Inside the screw cap of a centrifugal filter tube sits a soft seal, which is the part to design. Take the tube's rim as height 0, cap closed.
- The tube's rim is flat from 16.3 to 17.3 diameter. It must be sealed whether or not the filter insert is in the tube.
- The insert's rim stands at 3.0. It is 12.8 inside and 15.7 outside, with the outer edge rounded 0.3. The seal closes this mouth and holds the insert down.
- As filtrate fills the tube, air from around the insert must get back into its mouth without leaving the tube.
- The cap's recess is 18.4 in diameter with a flat ceiling at 4.2 and a 0.5 corner radius. A ring of 17.8 guards its entrance, with its upper edge at -0.6.
- It may touch sample, water and 70% ethanol at 0 to 40 °C.
- Yearly need: 500,000.

Two rims at different heights call for a cup rather than a disc. The skirt is 18.4 outside, so it snaps behind the 17.8 ring, and 16.1 inside, which clears the insert by 0.2 a side. At 4.8 tall under a ceiling at 4.2, it is squeezed 0.6 on the tube's rim, or 12.5%. The insert plays no part in that, so the seal is the same without it.

Under the 0.9 roof, a bead 0.6 high on a 14 mm circle lands on the flat of the insert's rim and is squeezed 0.3. Its sloping sides narrow it to 0.44 at the tip, which keeps the closing force low.

One gap 0.8 wide interrupts the bead. Closed, it leaves an opening of 0.8 × 0.3 for the air, inside the outer seal.

The material is TPE, soft enough to snap in and seal. It is injection moulded from the middle of its back and parted at the skirt's end, so no seam crosses a sealing face.

The model, in OpenSCAD:

```openscad
// Liner, drawn unsqueezed. Height 0 here is the skirt's free end, 0.6 below the tube's rim with the cap closed.

$fn = 96;

eps = 0.01;

CEILING_R = 0.5;
// a cup that reaches over the insert's flange
LINER_D = 18.4;
LINER_BORE = 16.1;
LINER_H = 4.8;
LINER_TOP = 0.9;
// holds the insert down and closes its mouth
BEAD_D = 14;
BEAD_W = 1;
BEAD_H = 0.6;
BEAD_FLANK = 65;
VENT_W = 0.8;  // one gap in the bead lets the tube's air over the insert's rim, inside the seal

roof = LINER_H - LINER_TOP;

module bead() {
    tip_w = BEAD_W - 2 * BEAD_H / tan(BEAD_FLANK);
    difference() {
        rotate_extrude()
            translate([BEAD_D / 2, roof])
                polygon([
                    [-tip_w / 2, -BEAD_H],
                    [tip_w / 2, -BEAD_H],
                    [BEAD_W / 2, 0],
                    [BEAD_W / 2, eps],  // sinks into the roof
                    [-BEAD_W / 2, eps],
                    [-BEAD_W / 2, 0]
                ]);
        translate([0, -VENT_W / 2, 0])
            cube([LINER_D, VENT_W, LINER_H]);
    }
}

module cup() {
    rotate_extrude()
        polygon(concat(
            [
                [0, roof],
                [LINER_BORE / 2, roof],
                [LINER_BORE / 2, 0],
                [LINER_D / 2, 0]
            ],
            [for (a = [0 : 5 : 90])
                [LINER_D / 2 - CEILING_R + CEILING_R * cos(a),
                 LINER_H - CEILING_R + CEILING_R * sin(a)]],
            [[0, LINER_H]]
        ));
}

union() {
    bead();
    cup();
}
```
